Two of these carry the roller deck of a tote vehicle, one at the front and one at the rear; 300 a year.

Datum: the middle of its top face. Beneath its ends stand two steel posts, 30 mm square, centred 295 mm to each side, with their tops 30 mm below the datum. Two cross members butt against its inner side, 100 mm to each side. Under the rear one, a 4 mm motor plate also joins it beside a post.

The deck's sheet floor lies flat on top and is held by M6 screws from above, in the middle and 213 mm to each side. It comes off for service, so those threads must last. Nobody can reach a nut from below.

Allow 1,600 N at mid-span: half of the deck and a 100 kg tote, doubled for shocks. The hood's walls are 348 mm from the middle.

With a straight span and welded neighbours below and on the inner side, I choose square tube in mild steel, S235, 30 x 30 x 3 mm. It is as wide as the posts, so the faces line up for welding. Sawn to 620 mm, it ends flush with their outer sides.

The worst section is mid-span, where a screw hole weakens the top wall. Between the posts the free length is 560 mm, so the moment is 1,600 x 560 / 4 = 224,000 N mm. With the hole taken off, about 1,950 mm³ of section modulus remains. That gives 115 MPa, half of what the steel bears.

A 3 mm wall is too thin for a lasting M6 thread, and the inside is closed. The three top holes are therefore 9 mm, for blind rivet nuts. They are countersunk to 10.2 mm so that the nuts' heads lie flush and the deck sits flat. I drill them after welding, in a jig, because the heat shifts the frame.

CAD program (CadQuery, mm):

```python
"""Top rail, drawn on end: z runs along it from one end, +y is its top, and the brief's datum lies at (0, 15, 310)."""

import cadquery as cq

RIVET_NUT = {5: (7, 8.2, 5.6, 3, 9.8), 6: (9, 10.2, 7.2, 3, 11.2)}  # as set: hole, head, neck, and where the thread begins and ends
POST = 30
POST_WALL = 3
POST_R = 4
POST_X = 295
DECK_SCREWS = (-213, 0, 213)
TOP_RAIL_L = 2 * POST_X + POST


def box_tube(size, wall, r, length):
    bore = size - 2 * wall
    inner = cq.Workplane("XY").rect(bore, bore).extrude(length).edges("|Z").fillet(r - wall)
    return cq.Workplane("XY").rect(size, size).extrude(length).edges("|Z").fillet(r).cut(inner)


def frame_tube(length, holes, d, sink):
    """Square tube along z from 0, with countersunk holes in its +y wall."""
    top = cq.Plane(origin=(0, POST / 2, 0), xDir=(-1, 0, 0), normal=(0, 1, 0))
    return (
        box_tube(POST, POST_WALL, POST_R, length)
        .copyWorkplane(cq.Workplane(top))
        .pushPoints([(0, z) for z in holes])
        .cskHole(d, sink, 90, depth=2 * POST_WALL)
    )


result = frame_tube(TOP_RAIL_L, [x + TOP_RAIL_L / 2 for x in DECK_SCREWS], *RIVET_NUT[6][:2])
```
